This part fills the right end of a battery module's front and stays on the steel door when the grille beside it is taken off. 4,000 a year.

Sizes: back from the front face, x from the case's centre line, up or down from mid-height.
- Space: x 112 to 216.5, 86.5 mm high, 30 mm deep.
- Door: 82 mm high, comes in from the left and ends at x 214, front face 28.8 back, M3 threads at x 127.5 and 183.5, 20 up and down.
- Logo plate: 78 mm square, 2 mm thick, flush, centred on x 155.5, turnable by 90°. Its two clips need a 36 mm square hole with a rear edge 13 back. A finger pushes it out through the door.
- Grille: two tongues, 30 up and down, 12 high, 22 to 27 back, reach x 114.4 and must not pull forward.
- Two door screws, M3 x 6, at x 210, 14.4 up and down, have flanges 6.9 mm across and 0.7 thick. A 2 mm key must reach them. Undone, they back out 4.8 mm and must not get lost.

Most of this part is hidden work behind a plain face: a turnable logo, a hinge for the grille and a cage for two screws. One PC-ABS V0 moulding does it all, with a 2.5 mm face and 2 mm walls.

The logo's seat is 78.6 mm square and 2 mm deep, 0.3 mm clear all round. The hole in it is square too, so the clips find the same edges after a quarter turn. It is open at the back for the finger.

Four wells run down to the door with 2.5 mm floors for the fixing screws. They open in the logo's seat, so the plate hides them.

Pockets in the left wall start 21.8 mm back. Their front edges hold the grille's tongues, and their open backs need no slide in the mould.

Pairs of ribs stand in front of the door screws, 5.6 mm apart at their ends, too narrow for a 6.9 mm flange. They end 5.5 mm before the door: 0.7 for the flange and 4.8 to back out. The key passes through a slot between them.

The part in FreeCAD (millimetres):

```python
"""Right bezel: front face on z = 0, depth along +z, y down from mid-height."""

import math

import FreeCAD as App
import Part
from FreeCAD import Vector

WIDTH = 433
HEIGHT = 86.5
SIDE = WIDTH / 2
FRONT = 30  # depth of the bezels
T = 1.2
M3_CLEAR = 3.4
DOOR_Y = FRONT - T
DOOR_H = 82
SPLIT_X, SPLIT_GAP = 112, 0.2
BEZEL_X = (SPLIT_X + SPLIT_GAP / 2, SIDE)
WALL, FACE, DRAFT, EDGE = 2, 2.5, 0.6, 0.6
SLOT_W, SLOT_H, SLOT_DRAFT = 12.5, 4.8, 3
ROWS = 11
ROW_PITCH = 7.2
BEZEL_SLOT_X = 205.5
TONGUE_Y = 30
TONGUE_W = 12
TONGUE_Z = 22
CAGE, CAGE_L = 5.5, 10  # room for the captive door screws to back out
LOGO_X, LOGO, LOGO_GAP = 155.5, 78, 0.3
SOCKET = 36
SOCKET_END = 13
WELL_PITCH, WELL_D, WELL_FLOOR = (56, 40), 8.4, 2.5
BOTH = (-1, 1)
WELLS = [Vector(LOGO_X + i * WELL_PITCH[0] / 2, j * WELL_PITCH[1] / 2, 0) for i in BOTH for j in BOTH]


def holes(places, d, depth=T):
    return [Part.makeCylinder(d / 2, depth, at - Vector(0, 0, depth)) for at in places]


def tapered_box(at, length, width, height, taper):
    """A box centred on its base point, its sides leaning inwards by the taper."""
    lean = height * math.tan(math.radians(taper))
    x, y = length / 2, width / 2
    wedge = Part.makeWedge(-x, 0, -y, -y + lean, -x + lean, x, height, y, y - lean, x - lean)
    return wedge.rotated(Vector(0, 0, 0), Vector(1, 0, 0), 90).translated(at)


def tapered_post(at, radius, height, taper):
    """A round post on its base point, narrowing by the taper."""
    return Part.makeCone(radius, radius - height * math.tan(math.radians(taper)), height, at)


def bezel_block(span, inset=0, start=0):
    """The drafted outside of a bezel; with an inset, its hollow."""
    depth = FRONT - start
    margin = inset + depth * math.tan(math.radians(DRAFT))
    block = tapered_box(
        Vector(sum(span) / 2, 0, start),
        span[1] - span[0] - 2 * margin,
        HEIGHT - 2 * margin,
        depth,
        -DRAFT,
    )
    if inset:
        block = block.makeFillet(WALL / 4, [e for e in block.Edges if e.CenterOfMass.z < FRONT - 1])
    return block


def bezel_shell(span, cutouts):
    """A hollow bezel. Cut-outs (y, width, z) in its wall at the split are open to the back; the last one clears the door."""
    shell = bezel_block(span)
    shell = shell.makeChamfer(EDGE, [e for e in shell.Edges if e.CenterOfMass.z < 0.01])
    shell = shell.cut(bezel_block(span, WALL, FACE))
    x = SPLIT_X - 2 * WALL
    for y, width, z in cutouts:
        high = width / 2
        low = high - (FRONT - z) * math.tan(math.radians(SLOT_DRAFT))
        profile = Part.makePolygon([
            Vector(x, y - low, z),
            Vector(x, y + low, z),
            Vector(x, y + high, FRONT),
            Vector(x, y - high, FRONT),
            Vector(x, y - low, z),
        ])
        shell = shell.cut(Part.Face(profile).extrude(Vector(4 * WALL, 0, 0)))
    return shell


seat = LOGO + 2 * LOGO_GAP
pockets = [(hand * TONGUE_Y, TONGUE_W + 1.6, TONGUE_Z - 0.2) for hand in BOTH]
bezel = bezel_shell(BEZEL_X, pockets + [(0, DOOR_H + 0.4, DOOR_Y)])
slots = [
    tapered_box(Vector(BEZEL_SLOT_X, (row - (ROWS - 1) / 2) * ROW_PITCH, 0), SLOT_W, SLOT_H, FACE, SLOT_DRAFT)
    for row in range(ROWS)
]
bezel = bezel.cut(slots)

# sunk seat of the logo plate, with a square socket so that it can be turned for tower use
outer = seat + 2 * WALL
bezel = bezel.fuse(Part.makeBox(outer, outer, WALL, Vector(LOGO_X - outer / 2, -outer / 2, WALL)))
bezel = bezel.cut(Part.makeBox(seat, seat, WALL, Vector(LOGO_X - seat / 2, -seat / 2, 0)))
base = Vector(LOGO_X, 0, WALL)
bezel = bezel.fuse(tapered_box(base, SOCKET + 2 * WALL, SOCKET + 2 * WALL, SOCKET_END - WALL, DRAFT))
bezel = bezel.cut(tapered_box(base, SOCKET, SOCKET, SOCKET_END - WALL, DRAFT))

# ribs keep the door's right screws captive; their 2 mm key passes the slot between
ribs = [
    tapered_box(
        Vector(SIDE - WALL / 2 - CAGE_L / 2, i * 2 * ROW_PITCH + j * ROW_PITCH / 2, FACE),
        CAGE_L,
        WALL,
        DOOR_Y - CAGE - FACE,
        DRAFT,
    )
    for i in BOTH
    for j in BOTH
]
bezel = bezel.fuse(ribs)

# screw wells down to the door
floor = Vector(0, 0, WALL)
bezel = bezel.fuse([tapered_post(well + floor, WELL_D / 2 + WALL, DOOR_Y - WALL, 1) for well in WELLS])
bezel = bezel.cut([tapered_post(well + floor, WELL_D / 2, DOOR_Y - WALL - WELL_FLOOR, 1) for well in WELLS])
bezel = bezel.cut(holes([well + Vector(0, 0, DOOR_Y) for well in WELLS], M3_CLEAR, WELL_FLOOR))

result = bezel.removeSplitter()
Part.show(result)
```
